Make the moving pin of a spring contact that passes 2.5 A from a fixed sleeve to a flat contact on a cassette that is docked several times a day. The sleeve has a 3.5 mm bore and a 2.7 mm mouth with a lip 0.6 long; from the lip's inner face, the pin must reach 4 mm forward at rest and is pushed back 3 mm, and behind it 8.6 mm of bore hold pin and travel. A spring, 2.8 outside and of 0.3 wire, pushes from behind with 0.8 N at rest and 1.8 N docked. Buffer vapour and drips are about, and 10,000 pins are used a year.

Current should cross from pin to bore, not run through the thin spring, so the pin has to press sideways. I slant its heel by 10° and leave only a narrow land at one edge for the spring. Docked, the spring then pushes about 1.25 mm off centre, and the pin tilts until its heel meets the bore on one side and its tip meets the mouth on the other, 8 mm further forward: 1.8 N x 1.25 / 8 mm gives roughly 0.28 N at each, and both places lead current into the sleeve.

The piston is 3.4 across for 0.1 play, and 5 long, which leaves 3.6 of travel in the bore. Its shoulder catches behind the mouth. The 2.5 tip passes the mouth with 0.1 a side when centred; docked, the piston's full tilt would carry it 0.11 aside, so it rubs there lightly. It is 4 long, with a 1 mm radius so that it does not scratch the cassette's contact.

Free-cutting brass turns cleanly at this size; the heel is ground afterwards. Gold plating keeps the sliding and touching faces from tarnishing.

The model, in CadQuery:

```python
"""Plunger. The spring bears on a slanted heel and presses the piston against the bore, which takes the current.

Z runs forward from the heel; at rest the inner face of the sleeve's lip is at Z = PISTON_L.
"""

import math

import cadquery as cq

BLOCK_X = 44
DOCKED = 3
SLEEVE_X = 26
SLEEVE_L = 17
PISTON_D, PISTON_L, BIAS, TIP_D, TIP_R = 3.4, 5, 10, 2.5, 1
SPRING_WIRE = 0.3
SPRING_D = 2.8
TIP_L = BLOCK_X + DOCKED - SLEEVE_X - SLEEVE_L

plunger = (
    cq.Workplane("XY")
    .circle(PISTON_D / 2)
    .extrude(PISTON_L)
    .faces(">Z")
    .workplane()
    .circle(TIP_D / 2)
    .extrude(TIP_L)
    .faces(">Z")
    .edges()
    .fillet(TIP_R)
)

# The heel slants up from the inside of the spring wire
heel_x = SPRING_WIRE - SPRING_D / 2
heel_rise = (PISTON_D - heel_x) * math.tan(math.radians(BIAS))
heel = (
    cq.Workplane("XZ")
    .polyline([(heel_x, 0), (PISTON_D, 0), (PISTON_D, heel_rise)])
    .close()
    .extrude(PISTON_D, both=True)
)

result = plunger.cut(heel)
```
